- Datum: the elbow axis (x) crosses the forearm's roll axis (−y) at the origin; mm.
- Job: a hollow link of a robot arm that carries the elbow drive and the forearm's roll drive.
- Elbow reducer: seat faces −x at x −69; body 86 × 27 deep, flange 107, twelve M4 on 97, one 4 mm dowel.
- Roll reducer: seat faces −y at y −86; body 72 × 25 deep, flange 93, twelve M3 on 83, one 3 mm dowel.
- Elbow motor: 60 square, along x from −14 to 94, centred at y 46, z −25.
- Roll motor: 40 square, along y from −37 to 58, centred at x 24, z 35.
- Both enter from +x, where a separate cover closes the link.
- Roll motor's bracket: a straight key reaches two of its screws from the rear, along −y at x −24, z 10 and at x −14, z 26; an M6 set screw then plugs each way.
- Upper arm's stop finger: radius 78, x −70 to −57, buffer 20 long; stops at ±156.5°.
- Peak torques 178 and 49 N m; stop blow 30 kN.
- Dust and oil mist; 150 a year.

Two reducers at right angles and two motors that pass each other leave an irregular hollow. That suits a sand casting in A356-T6 round a core, with the seats, the cover's rim and the threads machined.

The form is a drum along the elbow axis with a neck toward the forearm, joined by a broad blend. The walls are about 5.5 mm, and the decks under the reducers 14 mm. The reducers' bores centre them; each dowel enters a slot that points to the bore and only sets the angle.

The drum ends on a plane that leans 24°, with six M4 bosses. This opening lets both motors in, and the cover's dome takes the end of the elbow motor. Two M6 holes through the drum's rear wall let the key in to the roll motor's bracket, and their plugs keep the oil mist out.

A lug toward the forearm reaches to radius 85, so it meets the finger at 78 and still ends 1 mm short of the roll seat. Its flanks are angled to meet the buffer squarely at both ends of travel.

The model, in FreeCAD:

```python
"""Elbow."""

import math
import FreeCAD as App
import Part
from FreeCAD import Vector


def plane(origin, x_dir, z_dir):
    """The placement of a plane from its origin, its x and its normal."""
    x, z = Vector(*x_dir), Vector(*z_dir)
    return App.Placement(Vector(*origin), App.Rotation(x, z.cross(x), z, "ZXY"))


J3_RANGE = 155
OVERTRAVEL = 1.5  # from the end of a range to its hard stop
THREAD_PITCH = {2: 0.4, 3: 0.5, 4: 0.7, 5: 0.8, 6: 1, 8: 1.25}
LEAD_IN = 0.5
DOWEL_LENGTH = {3: 10, 4: 12, 5: 16}  # ISO 2338; the piece that they clock has an H7 hole or a slot
DOWEL_SLOT = 1  # travel of a pin in a slot that points to the pilot or the other pin, so that the two cannot fight
NOTCH_W, NOTCH_DEPTH = 4, 3
SIZE_25 = {"circle": 97, "m": 4, "body": 86}
SIZE_20 = {"circle": 83, "m": 3, "body": 72, "feet": (-5, 14), "foot_y": 26}
FLANGE_SCREWS = 12
J3_SWING, J4_SWING = 28, 56  # the J3 motor lies this far below the elbow's rear, the J4 motor this far above its side
THIN_JACKET = 20
DRAFT = 1.5
SIDE, SEAM = 70, 1  # the upper arm's inner face from the arm's plane; the gap at each axis
ELBOW_R = 60
NECK_R = 51
J3_LUG_R = 85
NECK_ON = plane((0, 0, 0), (0, 1, 0), (0, 0, 1))
J4_SEAM, ELBOW_DECK, ELBOW_WALL, NECK_BLEND = 86, 13, 5.5, (11, 0.1, 0.9)
J3_ON = plane((SEAM - SIDE, 0, 0), (0, math.cos(math.radians(J3_SWING)), -math.sin(math.radians(J3_SWING))), (-1, 0, 0))
J4_ON = plane((0, -J4_SEAM, 0), (math.cos(math.radians(J4_SWING)), 0, math.sin(math.radians(J4_SWING))), (0, -1, 0))
ELBOW_RIM = (40, -69, 104, -88, 91, 2.4, 2.5, 24)
DRUM = [(SEAM - SIDE, -ELBOW_R, ELBOW_R, -ELBOW_R, ELBOW_R, 2, 2, 0), (-57, -60, 65, -62, 61, 2, 2, 0), (-40, -62, 90, -71, 67, 2.1, 2.3, 4), (-12, -65, 102, -83, 79, 2.3, 2.5, 13),
        (16, -68, 104, -87, 88, 2.4, 2.5, 20), ELBOW_RIM]
NECK = [(-J4_SEAM, -NECK_R, NECK_R, -NECK_R, NECK_R, 2, 2, 0), (-75, -55, 52, -52, 56, 2, 2, 0), (-57, -63, 53, -55, 70, 2.2, 2, 0), (-24, -62, 46, -54, 74, 2.2, 2, 0)]
ELBOW_SCREWS = [(-42, 58), (-59, -24), (-10, -75), (74, -62), (94, 14), (40, 79)]  # in the rim's y and z


def polar(radius, degrees):
    return radius * math.cos(math.radians(degrees)), radius * math.sin(math.radians(degrees))


def circle_of(diameter, count, first=0):
    return [polar(diameter / 2, first + 360 * k / count) for k in range(count)]


def tan(degrees):
    return math.tan(math.radians(degrees))


def along(points, shares):
    """The points at these shares of a polyline's length, and that length."""
    run = [0]
    for a, b in zip(points, points[1:]):
        run.append(run[-1] + (b - a).Length)
    out = []
    for share in shares:
        s = run[-1] * share
        i = max(k for k in range(len(points) - 1) if run[k] <= s)
        out.append(points[i] + (points[i + 1] - points[i]) * ((s - run[i]) / (run[i + 1] - run[i])))
    return out, run[-1]


def spline(points, start, end):
    """The cubic edge that passes through points at the parameters 0, 1, 2..., with these derivatives at its ends."""
    last = len(points) - 1
    poles = [points[0], points[0] + start * (1 / 3), *points[1:-1], points[-1] - end * (1 / 3), points[-1]]
    weights = [(1 / 4, 7 / 12, 1 / 6), *[(1 / 6, 2 / 3, 1 / 6)] * (last - 3), (1 / 6, 7 / 12, 1 / 4)]
    for sweep in range(30):
        for k, (before, here, after) in enumerate(weights):
            poles[k + 2] = (points[k + 1] - poles[k + 1] * before - poles[k + 3] * after) * (1 / here)
    curve = Part.BSplineCurve()
    curve.buildFromPolesMultsKnots(poles, [4] + [1] * (last - 1) + [4], [float(k) for k in range(last + 1)], False, 3)
    return curve.toShape()


def section(x, y0, y1, z0, z1, above, below, skew, slope):
    """The outline of one row. Both halves lean in from the parting at z = 0 by slope, the draft."""
    y, half, edges = (y0 + y1) / 2, (y1 - y0) / 2, []
    skewed = lambda p, at=x: Vector(at - tan(skew) * p.y, p.y, p.z)
    for high, power in ((z1, above), (z0, below)):
        lean = min(slope * abs(high), 0.6 * half)
        turns = [k * math.pi / 200 for k in range(201)]
        rise = [abs(math.sin(t)) ** (2 / power) if 0 < k < 200 else 0 for k, t in enumerate(turns)]
        fine = [Vector(0, y + (half - lean * r * (1 - r)) * math.copysign(abs(math.cos(t)) ** (2 / power), math.cos(t)), high * r) for t, r in zip(turns, rise)]
        points, length = along(fine, [k / 10 for k in range(11)])
        ways = [Vector(0, -lean, way * high).normalize() * (length / 10) for way in (1, -1)]
        edges.append(spline([skewed(p) for p in points], skewed(ways[0], 0), skewed(ways[1], 0)))
    return Part.Wire(edges)


def even(rows, count):
    """Rows at even steps, on curves that pass through the given ones and never overshoot them."""
    steps = [math.hypot(b[0] - a[0], max(abs(v - u) for u, v in zip(a[1:5], b[1:5]))) for a, b in zip(rows, rows[1:])]
    rates = [[(v - u) / h for u, v in zip(a, b)] for a, b, h in zip(rows, rows[1:], steps)]
    slopes = [rates[0], *([2 * p * q / (p + q) if p * q > 0 else 0 for p, q in zip(a, b)] for a, b in zip(rates, rates[1:])), rates[-1]]
    out = []
    for i in range(count):
        s, k = i * sum(steps) / (count - 1), 0
        while k < len(steps) - 1 and s > steps[k]:
            s, k = s - steps[k], k + 1
        t, h = s / steps[k], steps[k]
        out.append([(1 + 2 * t) * (1 - t) ** 2 * a + t * (1 - t) ** 2 * h * p + t * t * (3 - 2 * t) * b + t * t * (t - 1) * h * q for a, b, p, q in zip(rows[k], rows[k + 1], slopes[k], slopes[k + 1])])
    return out


def loft(sections):
    return Part.makeLoft(sections, True, False, False, 8)


def body(rows, on=App.Placement(), count=14):
    """A smooth solid through rows."""
    return loft([section(*row, tan(DRAFT)).transformed(on.toMatrix()) for row in even(rows, count)])


def join(edges, gap=0.01):
    """Points along the longest edge and those that continue it."""
    line, *rest = [edge.discretize(400) for edge in sorted(edges, key=lambda edge: edge.Length, reverse=True) if edge.Length > gap]
    while True:
        near = [run for run in rest if min((p - q).Length for p in (run[0], run[-1]) for q in (line[0], line[-1])) < gap]
        if not near:
            return line
        run = near[0]
        rest = [other for other in rest if other is not run]
        if min((run[0] - line[0]).Length, (run[-1] - line[0]).Length) < gap:
            line = line[::-1]
        if (run[-1] - line[-1]).Length < gap:
            run = run[::-1]
        line = line + run[1:]


def blend(a, b, width, start, end, count=24):
    """The round that fills the crease where two smooth bodies meet; it runs out at both ends."""
    skins = [Part.Compound([face for face in solid.Faces if not isinstance(face.Surface, Part.Plane)]) for solid in (a, b)]
    crease = join(skins[0].section(skins[1]).Edges)
    sections = []
    for k, p in enumerate(along(crease, [start + (end - start) * k / count for k in range(count + 1)])[0]):
        wide = width * math.sqrt(math.sin(math.pi * (k + 0.3) / (count + 0.6)))
        normals = []
        for skin in skins:
            face = min(skin.Faces, key=lambda face: face.distToShape(Part.Vertex(p))[0])
            normals.append(face.normalAt(*face.Surface.parameter(p)))
        feet = []
        for skin, n, other in zip(skins, normals, normals[::-1]):
            away = (other - n * other.dot(n)).normalize()
            feet.append(skin.distToShape(Part.Vertex(p + away * wide))[1][0][0] - n * 0.3)
        root = p + (p * 2 - feet[0] - feet[1]).normalize() * 2
        curve = Part.BezierCurve()
        curve.setPoles([feet[0], p, feet[1]])
        sections.append(Part.Wire([curve.toShape(), Part.LineSegment(feet[1], root).toShape(), Part.LineSegment(root, feet[0]).toShape()]))
    return loft(sections)


def inset(row, wall, x=None):
    return (row[0] if x is None else x, row[1] + wall, row[2] - wall, row[3] + wall, row[4] - wall, *row[5:])


def rim_plane(row):
    """The plane of a cover's seam; its x is the row's y, and its y the row's z."""
    return plane((row[0], 0, 0), (-tan(row[7]), 1, 0), (1, tan(row[7]), 0))


def on_rim(row, points):
    return [(y / math.cos(math.radians(row[7])), z) for y, z in points]


def round_of(points):
    """A round piece from its profile (r, z)."""
    profile = Part.makePolygon([Vector(r, 0, z) for r, z in [*points, points[0]]])
    return Part.Face(profile).revolve(Vector(0, 0, 0), Vector(0, 0, 1), 360)


def spots(on, points, shape):
    """Copies of a shape at points of a plane."""
    return [shape.transformed((on * App.Placement(Vector(x, y, 0), App.Rotation())).toMatrix()) for x, y in points]


def slot(start, end, width):
    """The face of a slot, from the centres of its two ends."""
    way = (end - start).normalize() * (width / 2)
    side = Vector(-way.y, way.x, 0)
    return Part.Face(Part.Wire([
        Part.LineSegment(start - side, end - side).toShape(),
        Part.Arc(end - side, end + way, end + side).toShape(),
        Part.LineSegment(end + side, start + side).toShape(),
        Part.Arc(start + side, start - way, start - side).toShape(),
    ]))


def tap_drill(m, depth):
    """The tap drill's diameter, and how deep it cuts to that diameter."""
    return round(m - THREAD_PITCH[m], 1), depth + math.ceil(4 * THREAD_PITCH[m]) / 2


def tap(on, points, m, depth):
    """Tapped holes, with the drill's point beyond the thread."""
    d, deep = tap_drill(m, depth)
    hole = round_of([(0, 0), (m / 2, 0), (m / 2, -depth), (d / 2, -depth), (d / 2, -deep), (0, -deep - d / 2 * tan(20))])
    return spots(on, points, hole)


def notch(on, radius, angle, depth=NOTCH_DEPTH):
    start, end = Vector(*polar(radius + NOTCH_W, angle)), Vector(*polar(radius, angle))
    return spots(on, [(0, 0)], slot(start, end, NOTCH_W).extrude(Vector(0, 0, -depth)))


def seat(d, depth, top=0.0):
    """A bore with its lead-in."""
    return round_of([(0, top), (d / 2 + LEAD_IN, top), (d / 2, top - LEAD_IN), (d / 2, top - depth), (0, top - depth)])


def flute(point, middle, radius, low, high):
    """The boss of a cover's screw: round at the screw, and drawn out away from the middle, into the wall."""
    way = (Vector(*point) - Vector(*middle)).normalize()
    start = Vector(point[0], point[1], low)
    return slot(start, start + way * 30, 2 * radius).extrude(Vector(0, 0, high - low))


def flange_taps(on, reducer):
    return tap(on, circle_of(reducer["circle"], FLANGE_SCREWS, 15), reducer["m"], {5: 11, 4: 9, 3: 9.5}[reducer["m"]])


def flange_dowel(on, reducer):
    """It is pressed into the reducer's housing, and enters a slot in the link."""
    keyway = slot(Vector(-DOWEL_SLOT / 2, 0, 0), Vector(DOWEL_SLOT / 2, 0, 0), reducer["m"])
    depth = DOWEL_LENGTH[reducer["m"]] / 2
    return spots(on, [(-reducer["circle"] / 2, 0)], keyway.extrude(Vector(0, 0, -depth - 0.5)))


def lug(reach, jacket, limit, root):
    """The outline of the lug whose flanks a jacket meets squarely, just past both ends of a range; it points along x."""
    corner = lambda radius, side: Vector(*polar(radius, side * (180 - limit - OVERTRAVEL - math.degrees(math.asin(jacket / 2 / radius)))))
    return Part.Face(Part.Wire([
        Part.LineSegment(corner(root, -1), corner(reach, -1)).toShape(),
        Part.Arc(corner(reach, -1), Vector(reach, 0, 0), corner(reach, 1)).toShape(),
        Part.LineSegment(corner(reach, 1), corner(root, 1)).toShape(),
        Part.LineSegment(corner(root, 1), corner(root, -1)).toShape(),
    ]))


KEY_WAY = 18  # depth of the two key holes in the rear wall, which are drawn at the outside diameter of their M6 thread

ELBOW_RIM_ON = rim_plane(ELBOW_RIM)
ELBOW_TAPS = on_rim(ELBOW_RIM, ELBOW_SCREWS)
J3_LUG_ON = plane((SEAM - SIDE, 0, 0), (0, -1, 0), (-1, 0, 0))
ELBOW_KEY_WAYS = [J4_ON.multVec(Vector(x, SIZE_20["foot_y"], -J4_SEAM - y)) for x, y in zip(SIZE_20["feet"], (103, 101.5))]


def elbow_skin():
    drum, neck = body(DRUM), body(NECK, NECK_ON, count=8)
    skin = drum.fuse(neck)
    skin = skin.fuse(blend(drum, neck, *NECK_BLEND))
    stop = lug(J3_LUG_R, THIN_JACKET, J3_RANGE, 50).extrude(Vector(0, 0, -30))
    return skin.fuse(stop.transformed(J3_LUG_ON.toMatrix())).removeSplitter()


def elbow_room():
    """The room inside, which opens at the cover's seam, less the bosses of the cover's screws."""
    room = body([inset(NECK[1], ELBOW_WALL + 2, NECK[0][0] + ELBOW_DECK + 1), inset(NECK[2], ELBOW_WALL, -55), inset(NECK[3], ELBOW_WALL, -26)], NECK_ON, count=8)
    rows = [inset(DRUM[1], ELBOW_WALL + 4, DRUM[0][0] + ELBOW_DECK + 1), inset(DRUM[2], ELBOW_WALL + 1, -37), *(inset(row, ELBOW_WALL) for row in DRUM[3:-1]), inset(ELBOW_RIM, ELBOW_WALL + 1, ELBOW_RIM[0] - 2)]
    room = room.fuse(body(rows))
    out = ELBOW_RIM_ON.Rotation.multVec(Vector(0, 0, 1))
    room = room.fuse(Part.Face(section(*rows[-1], tan(DRAFT))).extrude(out * 24))
    middle = on_rim(ELBOW_RIM, [((ELBOW_RIM[1] + ELBOW_RIM[2]) / 2, 0)])[0]
    return room.cut([flute(point, middle, 6.5, -14, 40).transformed(ELBOW_RIM_ON.toMatrix()) for point in ELBOW_TAPS])


elbow = elbow_skin().cut(elbow_room())
for on, reducer in ((J3_ON, SIZE_25), (J4_ON, SIZE_20)):
    elbow = elbow.cut(spots(on, [(0, 0)], seat(reducer["body"], ELBOW_DECK + 4)))
    elbow = elbow.cut(flange_taps(on, reducer) + flange_dowel(on, reducer))
elbow = elbow.cut(tap(ELBOW_RIM_ON, ELBOW_TAPS, 4, 8.5))
elbow = elbow.cut(notch(J3_LUG_ON, ELBOW_R, 90) + notch(J4_ON, NECK_R, 180 - J4_SWING))
elbow = elbow.cut([Part.makeCylinder(3, KEY_WAY + 3, point - Vector(0, KEY_WAY, 0), Vector(0, 1, 0)) for point in ELBOW_KEY_WAYS])

result = elbow
Part.show(result)
```
